Inside a robot's lower leg, this part ties the two side cheeks together and holds both ankle drives. Datum: knee axis at the leg's middle; distances go down, back and sideways.

- Cheeks: inner faces 43.5 mm to each side. M5 screws at 82, 160 and 238 mm down, 5 mm dowels at 90.5 and 229.5 mm, all 17 mm back.
- Drives: 80 mm across, axes fore and aft, 118 and 202 mm down, mounting faces 19 mm back, bodies in front. Each has a 64 mm spigot and six M3 threads on a 73 mm circle. The lower drive is turned by 45°.
- Cranks turn behind, from 25 mm back.
- Each drive gives 55 N m at peak. Its rod pulls along the leg with up to 2.6 kN, 45 mm back.
- The leg's front cover is open above the foot. Fingers must not reach the rods there, down to 300 mm.
- Yearly need: 800.

Two round drives almost fill the space between the cheeks: 87 mm of width for 80 mm cases. The web is therefore a block 14 mm thick and 170 mm high with two 81 mm pockets, which leave 3 mm at the sides and between them. Milling from 7075-T6 suits such thin walls next to solid corners.

The corners that the round pockets leave are just where the cheeks' screws go, so the M5 threads can be 11 mm deep without breaking through. Dowels beside them keep the cheeks square.

Each pocket stops at a 5 mm ring that the drive is bolted to. The rod's 2.6 kN acts 26 mm behind the drive's mounting face and tilts the drive with 68 N m. The most loaded M3 screw then takes about 0.62 kN, well under its preload.

Below the block a 3 mm apron runs on to 300 mm, across the full width, as a guard in front of the rods.

The part in build123d (millimetres):

```python
"""Shank web. Joins the cheeks and carries both ankle drives."""

import math
from dataclasses import dataclass
from build123d import *

X, Y, Z = Vector(1, 0, 0), Vector(0, 1, 0), Vector(0, 0, 1)
BOTH = (1, -1)
UP = (Align.CENTER, Align.CENTER, Align.MIN)
DOWEL_PRESS = 0.03
LEAD_IN = 0.4
CLEAR = {2: 2.2, 3: 3.4, 4: 4.5, 5: 5.5, 6: 6.6}
PITCH = {2: 0.4, 3: 0.5, 4: 0.7, 5: 0.8, 6: 1, 8: 1.25, 16: 1}
SUNK_HEAD = 2.24  # ISO 10642 head, in thread diameters
SUNK_BELOW = 0.1
DOWEL_D, DOWEL_LENGTH = 5, 10
OUT = 6  # output face above the mounting face
MOUNT = 5  # thickness of the ring that a drive is bolted to
LIP = 2.5  # front wall, which holds the output bearing
RACE_W = 8
STAGE = 5
GEAR_FLOAT = 0.2
CODE_GAP = 1.6  # between a drive's encoder rings and its circuit board
CODE_HUB = (11.6, 3.5)
PCB = 1.6
PLUG_H = 5.2
COVER_H = 10.5


@dataclass(eq=False)
class Drive:
    name: str
    od: float
    race: tuple  # crossed roller bearing, bore and outside
    gears: float  # length of the two planetary stages
    teeth: tuple  # module, and teeth of both suns; the planets have 1.5 and the ring 4 times as many
    faces: tuple  # width of the second stage's planets, and thickness of the first stage's carrier
    stator: float
    stack: float
    coil: float  # height of the end windings
    air: float  # bore of the stator
    rotor: float  # bore of the magnet ring
    case_pcd: float
    case_m: int
    case_screws: int
    out_pcd: float
    out_m: int
    pilot: float
    way: float  # hole in the link, through which the lead's plug passes
    dowel: float
    cheek: float  # thickness of a fork's cheeks
    support: str  # ball bearing behind the drive in a fork
    torque: tuple  # motor, rated and peak N m
    speed: float  # at the output, rad/s

    def __post_init__(self):
        self.case_angles = range(0, 360, 360 // self.case_screws)
        self.flange = self.race[0] + 4
        self.seal = self.flange + 6
        self.spigot = self.seal + 4
        self.tie_pcd = (self.od + self.stator) / 2
        self.sun = math.prod(self.teeth)
        self.ring = (STAGE - 1) * self.sun
        self.z_race = -LIP - RACE_W
        self.z_second = self.z_race - 1.5 - self.faces[0]  # back of the second stage's planets
        self.z_first = self.z_second - GEAR_FLOAT - self.faces[1]  # front of the first stage's planets
        self.z_gears = self.z_race - self.gears
        self.z_rim = self.z_gears - 1.5  # between bulkhead and motor housing
        self.z_wall = self.z_gears - 2.5
        self.z_iron = self.z_wall - 1 - self.coil
        self.z_stack = self.z_iron - self.stack
        self.z_hub = (self.z_iron + self.z_stack) / 2 - 3
        self.z_board = self.z_stack - self.coil - 3.5
        self.z_code = self.z_board + CODE_GAP + CODE_HUB[1]  # back of the rotor shaft
        self.z_web = self.z_board + 8.5
        self.z_plug = self.z_board - PCB - PLUG_H / 2
        self.z_back = self.z_board - COVER_H
        self.length = OUT - self.z_back
        self.half = (self.length + 1) / 2  # middle of a fork to either cheek
        self.eye = self.out_pcd / 2 + 8  # radius of a cheek round the axis


LARGE = Drive("Large", od=96, race=(60, 76), gears=18, teeth=(0.7, 24), faces=(8.5, 2), stator=85, stack=23, coil=5.5, air=63, rotor=51, case_pcd=88, case_m=4, case_screws=10,
              out_pcd=46, out_m=5, pilot=30, way=24, dowel=6, cheek=8, support="6804", torque=(2.4, 6.7), speed=26)
SMALL = Drive("Small", od=80, race=(50, 66), gears=13, teeth=(0.5, 30), faces=(5.5, 1.5), stator=70, stack=12, coil=4, air=51, rotor=40, case_pcd=73, case_m=3, case_screws=6,
              out_pcd=36, out_m=4, pilot=26, way=22, dowel=4, cheek=6, support="6802", torque=(0.87, 2.3), speed=35)
DRIVE_ROOM = 0.5  # all round a drive in its pocket
SHANK_Y = (-16, 24)
WEB_T, WEB_Z = 14, (-245, -75)
WEB_SCREWS, WEB_DOWELS = (-82, -160, -238), (-90.5, -229.5)
APRON_T, APRON_Z = 3, -300
ANKLE_DRIVES, ANKLE_SOCKETS = (-118, -202), (0, 45)  # below the knee, and their sockets' angles from upright


def frame(origin, z_dir, x_dir=None):
    return Plane(origin=origin, x_dir=x_dir, z_dir=z_dir).location


def ring_of(pcd, angles, z=0):
    return [Rot(0, 0, a) * Pos(pcd / 2, 0, z) for a in angles]


FLIP = Rot(180, 0, 0)


def profile(*points, edge=LEAD_IN):
    """Half section of a turned piece through (diameter, z) points, with its square outside corners chamfered."""
    corners = [Vector(d / 2, z) for d, z in points]
    turn = sum(a.cross(b).Z for a, b in zip(corners, corners[1:] + corners[:1]))
    outline = []
    for a, b, c in zip(corners[-1:] + corners, corners, corners[1:] + corners[:1]):
        u, v = (b - a).normalized(), (c - b).normalized()
        cut = min(edge, 0.4 * (b - a).length, 0.4 * (c - b).length)
        square = edge and b.X > 0 and abs(u.dot(v)) < 0.01 and u.cross(v).Z * turn > 0
        outline += [b - u * cut, b + v * cut] if square else [b]
    return Plane.XZ * Face(Wire.make_polygon(outline))


def round_form(at, *points):
    """Solid through (diameter, z) points, round the z of the place."""
    return Solid.revolve(profile((0, points[0][1]), *points, edge=0), 360, Axis.Z).moved(at)


def cut_round(places, *points):
    """Cuts the round form at each place, whose z looks out of the face."""
    with Locations(*places):
        add(round_form(Location(), *points), mode=Mode.SUBTRACT)


def drilled(places, d, depth):
    cut_round(places, (d, 0), (d, -depth), (0, -depth))


def bored(places, d, depth):
    """Seat with a lead-in."""
    cut_round(places, (d + 2 * LEAD_IN, 0), (d, -LEAD_IN), (d, -depth), (0, -depth))


def blind(places, d, depth, core):
    """Tapped or reamed to depth; the core drill goes 2 further."""
    cut_round(places, (d, 0), (d, -depth), (core, -depth), (core, -depth - 2), (0, -depth - 2 - 0.3 * core))


def tapped(places, m, depth):
    blind(places, m, depth, m - PITCH[m])


def countersunk(places, m, depth):
    mouth = SUNK_HEAD * m + 2 * SUNK_BELOW
    cut_round(places, (mouth, 0), (CLEAR[m], (CLEAR[m] - mouth) / 2), (CLEAR[m], -depth), (0, -depth))


def case_seat(d, at):
    """Ring that a drive's case bolts to: register and screws."""
    bored([at * FLIP], d.spigot, MOUNT)
    countersunk([at * p for p in ring_of(d.case_pcd, d.case_angles, MOUNT)], d.case_m, MOUNT)


def web_holes(s, zs, x):
    return [frame((s * x, SHANK_Y[1] - WEB_T / 2, z), s * X) for z in zs]


def ankle_case(k):
    return frame((0, SHANK_Y[1] - MOUNT, ANKLE_DRIVES[k]), Y, Z) * Rot(0, 0, ANKLE_SOCKETS[k])


with BuildPart() as web:
    with Locations((0, SHANK_Y[1] - WEB_T / 2, sum(WEB_Z) / 2)):
        Box(2 * LARGE.half, WEB_T, WEB_Z[1] - WEB_Z[0])
    with Locations((0, SHANK_Y[1] - WEB_T + APRON_T / 2, APRON_Z)):  # apron behind the front cover's opening, which keeps fingers off the rods
        Box(2 * LARGE.half, APRON_T, WEB_Z[0] - APRON_Z, align=UP)
    for k in (0, 1):
        drilled([ankle_case(k)], SMALL.od + 2 * DRIVE_ROOM, WEB_T)
        case_seat(SMALL, ankle_case(k))
    for s in BOTH:
        tapped(web_holes(s, WEB_SCREWS, LARGE.half), 5, 11)
        blind(web_holes(s, WEB_DOWELS, LARGE.half), DOWEL_D - DOWEL_PRESS, DOWEL_LENGTH / 2, DOWEL_D - 0.2)

result = web.part
```
